Please design the blank for the rating plate of our gear honing machine. It shows the maker's data, the supply and the serial number, which we mark on it afterwards. We need 25 a year.

It goes on the front of the cast iron bed, near the right-hand end. The face is vertical, flat and painted. Measured from the bed's right-hand end, the free width is 135 mm; there the foot of a lifting bracket begins. The free height is 369 mm. The iron is 32 mm thick and may be drilled, but not through, because the bed is hollow behind it.

The plate carries no load. It gets splashes of honing oil and is wiped often, and it has to stay on for the machine's life.

The bed backs the whole plate, so it needs no stiffness of its own: 1 mm aluminium is enough, and it doesn't rust when left bare. At 25 a year a laser cuts the outline and holes without a press tool. Tumbling then takes off the burrs, which would otherwise catch the cloth or a hand.

The plate is 93 mm wide and 98 mm high, within the 135 mm between the bracket's foot and the bed's end. The corners have a 3 mm radius.

Four 2.7 mm holes take 2.5 mm grooved pins. These are driven into blind holes 7 mm deep, well short of the hollow behind the 32 mm wall, and hold without glue that oil could creep under. The holes lie 7 mm in from the edges, which leaves 5.6 mm of metal outside each and keeps the middle free for the data.

The model, in OpenSCAD:

```openscad
// Rating plate, centred on the origin with its back on z = 0; x runs to the right and y up.
// rating_x and rating_z are its edges on the machine, where the bed's right-hand end lies at x = 825 and the top of its front face at z = 597.5.

$fn = 96;

rating_x = [700, 793];
rating_z = [383, 481];
label_t = 1;
rivet_in = 7;
corner_r = 3;
rivet_d = 2.7;
eps = 0.01;

w = rating_x[1] - rating_x[0];
h = rating_z[1] - rating_z[0];

module rounded(w, h, radius) {
    offset(r = radius)
        square([w - 2 * radius, h - 2 * radius], center = true);
}

// Four places round the centre.
module pattern(across, along) {
    for (x = [-across / 2, across / 2], y = [-along / 2, along / 2])
        translate([x, y, 0])
            children();
}

difference() {
    linear_extrude(label_t)
        rounded(w, h, corner_r);

    pattern(w - 2 * rivet_in, h - 2 * rivet_in)
        translate([0, 0, -eps])
            cylinder(d = rivet_d, h = label_t + 2 * eps);
}
```
